In a robot joint's power-off brake, this piece is the magnet that pulls a steel armature ring (34 to 57 mm, 1.5 mm thick) back by 0.2 mm against six springs of 12 N, using a 410-turn coil at 0.96 A. From its seat on the carrier's floor, the armature rests at 6.2 mm when the brake is on; a 34.92 mm hub rises 4.4 mm in the middle and holds a 32 mm bearing ring which, with its shim (0.15 mm as drawn, picked from 0.05 to 0.39 in steps of 0.02), reaches 4.85 mm and must be kept from lifting by more than 0.02 mm, round a shaft of 27 mm. The springs are 3.2 mm across and 5 mm long when fitted, three M2 screws pass at radius 25.75 mm (45, 165, 285°), the coil's leads leave at 225°, the room is 58 mm across, and the yearly need is 1,500.

The body has to be soft magnetically and easy to cut, so it is low-carbon free-cutting steel, turned from tube and zinc plated. It is 57 mm across and 6 mm high, which leaves the 0.2 mm gap.

A groove from 39 to 46 mm, 4.5 mm deep, holds the coil between two poles. Lifting 72 N takes about 0.7 T in the 287 mm² inner pole, or some 150 ampere-turns over both gaps. The coil gives 410 × 0.96 = 394, which leaves room for heat, low voltage and losses in the steel.

The springs sit in 3.5 mm pockets, 4.8 mm deep, in the wide outer pole, with 1 mm of steel on either side. The 35 mm bore centres the body on the hub. Above it a lip closes in to 29.5 mm at a height of 4.86 mm, so the same piece keeps the bearing in its seat. The bearing ring may be 0.12 mm narrow, so the shim is picked to the measured parts, for a lift of 0.02 mm at most. A 3.2 mm slot lets the leads out.

The model, in build123d:

```python
"""Brake body."""

from math import cos, radians, sin
from build123d import *

EDGE, LEAD_IN, SEAM = 0.2, 0.3, 0.1  # broken edge, lead-in chamfer, gap at a face that must not bear
CLEAR = {1.6: 1.8, 2: 2.4, 2.5: 2.9, 3: 3.4}
CAP_H = 14.4
SHELL_H = 44
Z_SHELL = CAP_H + SEAM
Z_SPLINE = Z_SHELL + SHELL_H
SIGNAL_ANGLE = 225
REAR_BORE_DEPTH = 17.5
FRONT_LIP_BORE = 29.5
SHAFT_L = 42.2
REAR_JOURNAL = 5.9
BEARING_FLOAT = 0.01
MOTOR_SHIM = (29.5, 34.8, 0.15)
Z_SHAFT = Z_SPLINE - SHAFT_L
REAR_H = 21.2
REAR_FLOOR_Z = 6.7
REAR_HUB_D = 35
BRAKE_D, BRAKE_H, COIL_ROOM, COIL_DEPTH, COIL_SLOT_W, COIL_SLOT_DEPTH = 57, 6, (39, 46), 4.5, 3.2, 3
BRAKE_R, BRAKE_SCREWS, SPRINGS = 25.75, (45, 165, 285), [15 + 60 * k for k in range(6)]
SPRING_POCKET = (3.5, 4.8)
Z_REAR = Z_SHELL + REAR_BORE_DEPTH - REAR_H
Z_BRAKE = Z_REAR + REAR_FLOOR_Z
Z_MOTOR_SHIM = Z_SHAFT + REAR_JOURNAL
BRAKE_OUT = [(BRAKE_D, 0, EDGE), (BRAKE_D, BRAKE_H, EDGE)]
BRAKE_LIP = Z_MOTOR_SHIM + MOTOR_SHIM[2] + BEARING_FLOAT - Z_BRAKE  # keeps the rear bearing in its seat
BRAKE_IN = [(REAR_HUB_D, 0, LEAD_IN), (REAR_HUB_D, BRAKE_LIP), (FRONT_LIP_BORE, BRAKE_LIP), (FRONT_LIP_BORE, BRAKE_H)]
DOWN = (Align.CENTER, Align.CENTER, Align.MAX)


def polar(radius, angle, side=0):
    """The point so far out at that angle, and so far to its left."""
    a = radians(angle)
    return radius * cos(a) - side * sin(a), radius * sin(a) + side * cos(a)


def circle_of(radius, angles, z=0):
    return Locations(*[Location((*polar(radius, a), z), (0, 0, a)) for a in angles])


def half_section(outside, inside):
    """The face that a turned piece is revolved from."""
    corners = [*outside, *reversed(inside)]
    with BuildSketch(Plane.XZ) as section:
        Polygon(*[(c[0] / 2, c[1]) for c in corners], align=None)
        for d, z, *edge in corners:
            corner = section.vertices().sort_by_distance((d / 2, z, 0))[0]
            if len(edge) == 1:
                chamfer(corner, edge[0])
            elif edge:
                fillet(corner, edge[1])
    return section.sketch


def ring(bore, outside, z=0):
    with BuildSketch(Plane.XY.offset(z)) as face:
        Circle(outside / 2)
        Circle(bore / 2, mode=Mode.SUBTRACT)
    return face.sketch


with BuildPart() as body:
    revolve(half_section(BRAKE_OUT, BRAKE_IN), Axis.Z)
    extrude(ring(*COIL_ROOM, BRAKE_H - COIL_DEPTH), COIL_DEPTH, mode=Mode.SUBTRACT)
    with circle_of(BRAKE_R, [SIGNAL_ANGLE], BRAKE_H):
        Box(2 * COIL_DEPTH, COIL_SLOT_W, COIL_SLOT_DEPTH, align=DOWN, mode=Mode.SUBTRACT)
    with circle_of(BRAKE_R, SPRINGS, BRAKE_H):
        Hole(SPRING_POCKET[0] / 2, SPRING_POCKET[1])
    with circle_of(BRAKE_R, BRAKE_SCREWS):
        Hole(CLEAR[2] / 2)

result = body.part
```
